- A screen on the user's left, in front of a moving weight stack.
- Datum: the stack's centre at floor level; x forward, y left.
- The weights reach x = 90 and y = 185 mm with cut corners, and y = 196 mm at a plug near x = 0. They travel up to z = 1,872 mm.
- Fixing tabs touch its inner side at x = 118 mm (front) and y = 202 mm (side). Clamping strips lie outside.
- Screws of up to 4.2 mm: at y = 64 on the front and x = 46 on the side, at z = 15, 45, 1,933 and 1,963 mm. The welded tabs may be 1 mm out.
- The user reaches the weights' pin along the middle, which needs a gap at least 70 mm wide between left and right screens.
- Light, wipeable, no sharp edge toward the hand. 20,000 a year.

A moulding almost 2 m long needs a huge tool, so I cut this from 2 mm ABS sheet and curve it hot. The sheet is 1,968 mm high and covers all the screws and the full travel.

In plan it is one sweep: a flat front, a 65 mm radius round the corner and a short flat side. The curve clears the weights' corners by roughly 15 mm and is most of what stiffens the sheet.

The inner edge stops 39 mm from the centre, which leaves a 78 mm gap with a matching screen. There the sheet turns back 12 mm, so the hand meets a rounded fold.

The eight holes are 6.6 mm, which lets each screw sit more than 1 mm off centre. A shallow line is scored down the outside.

The weakness is mid-height, where nothing supports the sheet. A firm push there will reach the weights.

CAD program (CadQuery, mm):

```python
"""Left shroud. z = 0 is its mid-height, 989 mm above the floor."""

from math import cos, radians, sin
import cadquery as cq

THIN = 2
M6 = 6.6
SIDES = (-1, 1)  # lower and upper
SHROUD_X, SHROUD_Y, SHROUD_RADIUS, SHROUD_INNER, SHROUD_REAR = 119, 203, 65, 40, 36
SHROUD_HEIGHT = 1968
SUPPORT_WIDTH = 50
SHROUD_ENDS = [end * (SHROUD_HEIGHT - SUPPORT_WIDTH) / 2 for end in SIDES]
SCREW_X, SCREW_Y, SCREW_PITCH = 46, 64, 30
SCORE_ANGLE, SCORE_Z, SCORE = 13, 25, (1670, 0.5, 0.3)  # a line down the outside: length, width, depth
LIP, LIP_RADIUS = 12, 3

half = THIN / 2
bend_x, bend_y = SHROUD_X - SHROUD_RADIUS, SHROUD_Y - SHROUD_RADIUS
lip_x, lip_y = SHROUD_X - LIP_RADIUS, SHROUD_INNER + LIP_RADIUS

sheet = (
    cq.Workplane("XY")
    .moveTo(SHROUD_X - LIP, SHROUD_INNER - half)
    .lineTo(lip_x, SHROUD_INNER - half)
    .tangentArcPoint((SHROUD_X + half, lip_y), relative=False)
    .lineTo(SHROUD_X + half, bend_y)
    .tangentArcPoint((bend_x, SHROUD_Y + half), relative=False)
    .lineTo(SHROUD_REAR, SHROUD_Y + half)
    .lineTo(SHROUD_REAR, SHROUD_Y - half)
    .lineTo(bend_x, SHROUD_Y - half)
    .tangentArcPoint((SHROUD_X - half, bend_y), relative=False)
    .lineTo(SHROUD_X - half, lip_y)
    .tangentArcPoint((lip_x, SHROUD_INNER + half), relative=False)
    .lineTo(SHROUD_X - LIP, SHROUD_INNER + half)
    .close()
    .extrude(SHROUD_HEIGHT / 2, both=True)
)

# Holes of the shroud screws: at each end, a pair at the front face and a pair at the side.
heights = [z + end * SCREW_PITCH / 2 for z in SHROUD_ENDS for end in SIDES]
front_holes = (
    cq.Workplane("YZ", origin=(SHROUD_X, 0, 0))
    .pushPoints([(SCREW_Y, z) for z in heights])
    .circle(M6 / 2)  # wide holes, for the frame's tolerance
    .extrude(THIN, both=True)
)
side_holes = (
    cq.Workplane("XZ", origin=(0, SHROUD_Y, 0))
    .pushPoints([(SCREW_X, z) for z in heights])
    .circle(M6 / 2)
    .extrude(THIN, both=True)
)

SCORE_WAY = cq.Vector(cos(radians(SCORE_ANGLE)), sin(radians(SCORE_ANGLE)), 0)
SCORE_AT = cq.Vector(bend_x, bend_y, 0) + SCORE_WAY * (SHROUD_RADIUS + THIN / 2)
side = 1

score = (
    cq.Workplane(cq.Plane(SCORE_AT + cq.Vector(0, 0, side * SCORE_Z), xDir=(0, 0, 1), normal=SCORE_WAY))
    .rect(*SCORE[:2])
    .extrude(SCORE[2], both=True)
)

result = sheet.cut(front_holes).cut(side_holes).cut(score)
```
